Purpose: to hold a disc brake's caliper on the turning head of a lifting arm, while letting the caliper find its own height on the disc.

Datum: the disc's mid-plane and its upright axis.

- Above: a level steel bar, 80 mm wide, its underside 74.25 mm over the mid-plane.
- Disc: 410 mm across; pad centres at a radius of 188 mm.
- Caliper: its outer face is flat, 64 mm wide, 45 mm outside the pad centres, and reaches 27.25 mm below the mid-plane. It has two M8 threads on the mid-plane, 48 mm apart, for shoulder screws with a shoulder 10 mm across and 12 mm long.
- Motion: 1.5 mm along the disc's axis at each braking, plus pad wear; up to 3 mm either way.
- Load: 2.5 kN of drag at the pads, in either direction along the rim.

A flat plate hung from the bar does this. It is S355, laser-cut with its slots and then ground, because its thickness is a running fit: 11.7 mm under a 12 mm shoulder leaves the caliper 0.3 mm to slide.

The two slots are upright, 10.3 mm wide, and give 3 mm of travel each way from the mid-plane. The shoulders carry the drag on the slot sides while the caliper moves freely along the disc's axis, so both pads press alike.

Drag acts about 51 mm inside the plate's middle and twists it with 2.5 kN × 51 mm = 128 N·m. At 76 mm wide that is roughly 41 MPa of shear. In-plane bending at the bar adds only 17 MPa.

The width leaves nearly 9 mm outside each slot and 2 mm each side under the 80 mm bar. The lower edge ends level with the caliper's body.

The part in CadQuery (millimetres):

```python
"""Slew brake mount, drawn lying flat: X runs along the disc's rim, Y is up from the disc's mid-plane,
and Z points away from the disc's axis, with z = 0 on the face toward the caliper."""

import cadquery as cq

PLATE_T = 20
COLUMN_L = 565
SLEW_LENGTH = 196
SLEW_SPIGOT_L = 35
DISC_PILOT_H = 6
SLEW_NECK = 29
SPINDLE_FLANGE_T = 25
DISC_T = 11.5
PAD_T = 5
CALIPER_H = 38
MOUNT_W = 76
MOUNT_PITCH = 48
CALIPER_FLOAT = 3
SLIDE_PLAY = 0.3
SHOULDER_D = 10
SHOULDER_L = 12
MOUNT_T = SHOULDER_L - SLIDE_PLAY
JAW_GAP = DISC_T / 2 + PAD_T
JAW_T = CALIPER_H - 2 * JAW_GAP
COLUMN_TOP = 2 * PLATE_T + COLUMN_L
SLEW_Z = COLUMN_TOP + 2 * PLATE_T - SLEW_SPIGOT_L + SLEW_LENGTH
POST_Z = SLEW_Z + SLEW_NECK + SPINDLE_FLANGE_T + PLATE_T
SLEW_DISC_Z = SLEW_Z - DISC_PILOT_H + DISC_T / 2
SLEW_MOUNT_H = POST_Z - SLEW_DISC_Z


def pair(pitch):
    return [(-pitch / 2, 0), (pitch / 2, 0)]


def caliper_slots():
    """The caliper floats in them on two shoulder screws, and so follows the disc and the wear of its pads."""
    width = SHOULDER_D + SLIDE_PLAY
    return (
        cq.Workplane("XY")
        .pushPoints(pair(MOUNT_PITCH))
        .slot2D(2 * CALIPER_FLOAT + width, width, 90)
        .extrude(MOUNT_T)
    )


w = MOUNT_W
above = SLEW_MOUNT_H
below = JAW_GAP + JAW_T

plate = (
    cq.Workplane("XY")
    .moveTo(0, (above - below) / 2)
    .rect(w, above + below)
    .extrude(MOUNT_T)
    .cut(caliper_slots())
)

result = plate
```
